Behind a car's charging inlet, the wiring needs a flexible cover that keeps spray out while the cable moves with the body. It does not hold the cable; a grip inside does that.

Distances run rearward from the front edge of the inlet's round rear cup. The cup is 63 mm across, has a 0.8 mm high bead at 18 mm and ends at 22 mm. A worm-drive clamp with a 12.7 mm band, centred at 8.5 mm, fastens your part to it. The rigid grip ends at 66 mm and lies inside a 35 mm circle. The cable leaves on the axis with a 14.5 mm jacket.

Stay within 119 mm in length, and pass an 82 mm hole on fitting. A garage must be able to pull the boot back along the cable. Make 20,000 a year.

EPDM stands weather and ozone and stays flexible, so the boot is moulded in it, in a split tool round a core. A 2 mm wall lets it stretch off the core, and later slide back along the cable.

The cuff's bore is 62.6 mm, 0.4 mm under the cup, and ends just before the bead. Outside, a lip in front and the first fold behind leave 13 mm for the 12.7 mm band, so it cannot wander off.

Six folds give the movement. They shrink from 73.6 to 43.4 mm across, which passes the 82 mm hole and follows the wiring as it narrows. Over the grip, the tightest fold leaves 35.8 mm clear.

At the back, a neck of 13 mm bore and 12 mm length is turned inward. It stretches about 12% over the jacket and seals without a second clamp. The whole boot is 117 mm long.

CAD program (CadQuery, mm):

```python
"""Boot. z points forward, and the front edge of the inlet's cup is at z = -28."""

import cadquery as cq

BARREL_Z = -28
CUP_R = 31.5
CUP_BEAD_Z = -45
CUFF_R, LIP_R, LIP_W = 34.2, 36.3, 2
BIG_FOLD_R, BIG_FOLD_Z = 36.8, -43
FOLDS, FOLD_R, FOLD_STEP, FOLD_Z, FOLD_PITCH, FOLD_DEPTH, CREST_W, ROOT_W = 5, 32.5, 2.7, -60.5, 10.6, 4.5, 7.4, 1.5
SLEEVE_R, SLEEVE_Z, TAIL_R, TAIL_Z = 16.3, -126.5, 13.5, -145
BOOT_WALL, BOOT_GRIP, NECK_D, NECK_L = 2, 0.2, 13, 12


def outline(corners):
    """A closed XZ profile from corners (u, v), or (u, v, radius) where they are rounded."""
    wire = cq.Wire.makePolygon([cq.Vector(corner[0], 0, corner[1]) for corner in corners], close=True)
    for u, v, radius in (corner for corner in corners if len(corner) == 3):
        point = cq.Vector(u, 0, v)
        nearest = min(wire.Vertices(), key=lambda vertex: (vertex.Center() - point).Length)
        wire = wire.fillet2D(radius, [nearest])
    return cq.Workplane("XZ").newObject([wire]).toPending()


def bellows():
    """The boot's outside, as a half section closed along the axis."""
    top = BARREL_Z + 2 * BOOT_WALL
    side = [(CUFF_R, top), (CUFF_R, BIG_FOLD_Z), (BIG_FOLD_R, BIG_FOLD_Z, 2.2),
            (BIG_FOLD_R, FOLD_Z + FOLD_PITCH - CREST_W / 2, 4)]
    for k in range(FOLDS):
        r, z = FOLD_R - k * FOLD_STEP, FOLD_Z - k * FOLD_PITCH
        side += [(r - FOLD_DEPTH, z + (FOLD_PITCH + ROOT_W) / 2, 0.7), (r - FOLD_DEPTH, z + (FOLD_PITCH - ROOT_W) / 2, 0.7),
                 (r, z + CREST_W / 2, 3.9), (r, z - CREST_W / 2, 3.9)]
    side += [(SLEEVE_R, z - FOLD_PITCH / 2, 0.7), (SLEEVE_R, SLEEVE_Z), (TAIL_R, SLEEVE_Z - 1, 1), (TAIL_R - 0.3, TAIL_Z, 4.5)]
    return outline(side + [(0, TAIL_Z), (0, top)])


# Thin skin, open at the top and bored for the cable
room = (
    cq.Workplane("XY", origin=(0, 0, TAIL_Z))
    .circle(2 * BIG_FOLD_R)
    .circle(NECK_D / 2)
    .extrude(BARREL_Z - TAIL_Z)
)
cavity = bellows().offset2D(-BOOT_WALL).revolve()
skin = bellows().revolve().cut(cavity).intersect(room)

bead = cq.Workplane("XZ").moveTo(SLEEVE_R, SLEEVE_Z + 1.4).circle(1.2).revolve()

# Cuff, with a lip that keeps the clamp on
seat = CUP_R - BOOT_GRIP
cuff = outline([(seat, BARREL_Z), (seat, CUP_BEAD_Z), (CUFF_R - 1, CUP_BEAD_Z), (CUFF_R - 1, BARREL_Z - LIP_W),
                (LIP_R, BARREL_Z - LIP_W, 0.9), (LIP_R, BARREL_Z, 0.9)]).revolve()

# Neck that grips the cable
neck = (
    cq.Workplane("XY", origin=(0, 0, TAIL_Z))
    .circle(NECK_D / 2 + BOOT_WALL)
    .circle(NECK_D / 2)
    .extrude(NECK_L)
)

result = skin.union(bead).union(cuff).union(neck)
```
